A push handle stands on a drum trolley by two vertical legs, and each leg needs a holder in the frame. Heights are from the floor, other sizes from the leg's axis.

- The leg is a 26.9 mm tube; its end stands at 59 mm on a round plug, 27.3 mm in diameter, that reaches down to 44 mm and is welded in.
- The deck, 3 mm steel with its top at 182 mm, has a 34 mm hole on the axis.
- An 8 mm cross plate, from 75 to 179 mm, has its face 16.85 mm in front of the axis. A rail meets the back between 45 and 80 mm. Both are welded on.
- An M8 screw at a height of 160 mm clamps the leg, on the side that faces the trolley's middle, through a welded boss 8 mm long.
- Worst load: 200 N, forwards or backwards, on the leg at 986 mm.
- Oil splashes and wash-down.
- 2,000 a year.

Other parts of the frame are welded to this piece, so it is S235 tube, sawn to length and powder coated with the frame. A 33.7 × 3 mm tube fits the 34 mm deck hole and touches the cross plate. Its 27.7 mm bore leaves the leg 0.8 mm of play, which the clamp screw takes up.

It starts at 44 mm, level with the plug's underside, and is 148 mm long. That brings it 10 mm above the deck, leaving room for a weld all round. The leg is held over 192 − 59 = 133 mm, so the worst load presses on its lower end with 200 × 794 / 133 = 1,194 N. This acts only 16 mm below the cross plate: 19 N·m, or 9 MPa in the tube.

The clamp screw's hole lies 116 mm from the lower end. Three millimetres of wall is little thread for an M8 screw, so the hole is tapped together with the boss, 11 mm in all.

Wash water runs down the leg. Without a drain it would stand on the plug, up to 133 mm deep, and rust the bore, where little powder reaches. So a 5 mm hole goes through the wall below the clamp screw, 17 mm from the lower end. Its lower edge is 14.5 mm up, half a millimetre below the plug's top, so that no pool stays. On this side it is clear of the cross plate and the rail.

The part in FreeCAD (millimetres):

```python
"""Socket. z = 0 is its lower end, 44 mm above the floor; +Y faces the trolley's middle."""

import FreeCAD as App
import Part
from FreeCAD import Vector

M8 = (8, 1.25, 6.8)
SOCKET_D, SOCKET_WALL, SOCKET_Z, SOCKET_L = 33.7, 3, 44, 148
LEG_SCREW_Z = 160
DRAIN_D, DRAIN_Z = 5, 61  # its lower edge lies just below the plug's top, which is at 59

screw_hole = Part.makeCylinder(
    M8[0] / 2, SOCKET_D, Vector(0, 0, LEG_SCREW_Z - SOCKET_Z), Vector(0, 1, 0)
)

drain_hole = Part.makeCylinder(
    DRAIN_D / 2, SOCKET_D, Vector(0, 0, DRAIN_Z - SOCKET_Z), Vector(0, 1, 0)
)

outside = Part.makeCylinder(SOCKET_D / 2, SOCKET_L)
bore = Part.makeCylinder(SOCKET_D / 2 - SOCKET_WALL, SOCKET_L)

result = outside.cut(bore).cut(screw_hole).cut(drain_hole)
Part.show(result)
```
